Each end of every stator tooth needs a cap that keeps the coil off the iron. Twelve teeth, two ends, 5,000 motors: 120,000 a year.

Radii are from the motor's axis and heights from the end face of the stack. The tooth is 11 mm wide from radius 43 to 53, and its shoe reaches in to 40. The rotor turns inside radius 40. A 2.1 mm hole in the stack at radius 55 is there to locate the cap. Slot liners, 0.25 mm thick, run up both flanks of the tooth and stand out 2.8 mm.

A needle winds 40 turns of 1.0 mm wire over the cap; they build up 4.5 mm at the inner end and 5.5 mm at the outer. At the rear end a ring board, 113 mm outside and 86.9 mm bore, must rest at height 9.5 and be centred by its bore.

The winding runs hot, to class F, and is varnished.

PPS with 40% glass stays stiff at winding heat, and 120,000 a year pays for moulds.

The wire turns over a saddle 3.8 mm high with 1 mm edge radii. That keeps copper further from the end face than the liners' 2.8 mm. The saddle is 10.9 mm wide, just inside the tooth, so the liners run straight up beside it.

Two cheeks hold the turns. The outer one is 19 mm wide and 9.5 mm high: the wire reaches 3.8 + 5.5 = 9.3, so the board rests on the cheek and not on the coil. The inner one is 10.3 mm high and follows the shoe. Its top passes into the board's bore and centres it.

A tapered 2 mm peg, 3 mm long, locates the cap in the stack. The saddle is hollow underneath, which leaves walls of about 1.6 mm throughout. The mould parts on the face that sits on the stack.

CAD program (build123d, mm):

```python
"""Tooth insulator. The end cap of the tooth along X, flush with its outline, so that the liners run on beside it; z = 0 lies on the stack's face."""

import math
from build123d import *

TEETH = 12
STATOR_BORE = 80
TOOTH_PITCH = 360 / TEETH
TOOTH_W = 11
SHOE_TIP = 41
SHOE_BACK = 43
SLOT_BOTTOM = 53
SLOT_OPEN = 3
SADDLE_T, CHEEK_T, CHEEK_W, CHEEK_H, INNER_CHEEK_H = 3.8, 1.6, 19, 9.5, 10.3
PEG_R, PEG_D, PEG_L = 55, 2, 3  # it locates an insulator on its tooth
COIL_R = 1
DOWN = (Align.CENTER, Align.CENTER, Align.MAX)


def polar(radius, angle):
    return radius * math.cos(math.radians(angle)), radius * math.sin(math.radians(angle))


def turn_point(point, angle):
    c, s = polar(1, angle)
    return point[0] * c - point[1] * s, point[0] * s + point[1] * c


def slope(angle):
    return math.tan(math.radians(angle))


def slot_side():
    """The corners of a slot's one side, from its mouth to the middle of its bottom; the slot's middle lies on X."""
    half = TOOTH_PITCH / 2
    tip = (SHOE_TIP, SHOE_TIP * slope(half) - SLOT_OPEN / 2 / polar(1, half)[0])
    corners = [tip, (SHOE_BACK, TOOTH_W / 2), (SLOT_BOTTOM, TOOTH_W / 2), (SLOT_BOTTOM, SLOT_BOTTOM * slope(half))]
    return [(STATOR_BORE / 2 - 1, -SLOT_OPEN / 2), *(turn_point(p, -half) for p in corners)]


tip, root = (turn_point(p, TOOTH_PITCH / 2) for p in slot_side()[1:3])
shoe = [(SHOE_BACK - CHEEK_T, root[1] - 0.4), (tip[0] - 1.2, tip[1] - 1.1), (tip[0] + 0.2, tip[1] - 0.4), root]
middle, long = (SHOE_BACK + SLOT_BOTTOM) / 2, SLOT_BOTTOM - SHOE_BACK
with BuildPart() as cap:
    with BuildSketch(Plane.YZ.offset(middle)):  # the saddle
        saddle = Trapezoid(TOOTH_W - 0.1, SADDLE_T, 89, align=(Align.CENTER, Align.MIN))
        fillet(saddle.vertices().group_by(Axis.Y)[-1], COIL_R)
    extrude(amount=(long + CHEEK_T) / 2, both=True)
    with BuildSketch():  # the inner cheek
        Polygon(*((x, -y) for x, y in shoe), *shoe[::-1], align=None)
    extrude(amount=INNER_CHEEK_H, taper=0.7)
    with BuildSketch():  # the outer cheek
        with Locations((SLOT_BOTTOM + CHEEK_T / 2, 0)):
            RectangleRounded(CHEEK_T, CHEEK_W, 0.5)
    extrude(amount=CHEEK_H, taper=0.7)
    with BuildSketch():  # the foot with the peg
        with Locations((PEG_R, 0)):
            RectangleRounded(PEG_D + 1.2, 5, 0.8)
    extrude(amount=CHEEK_T, taper=1)
    with Locations((PEG_R, 0)):
        Cone(PEG_D / 2 - 0.15, PEG_D / 2, PEG_L, align=DOWN)
    with BuildSketch():
        with Locations((middle, 0)):
            RectangleRounded(long - 0.2, TOOTH_W - 2 * CHEEK_T, 0.8)
    extrude(amount=SADDLE_T - CHEEK_T, taper=1, mode=Mode.SUBTRACT)

result = cap.part
```
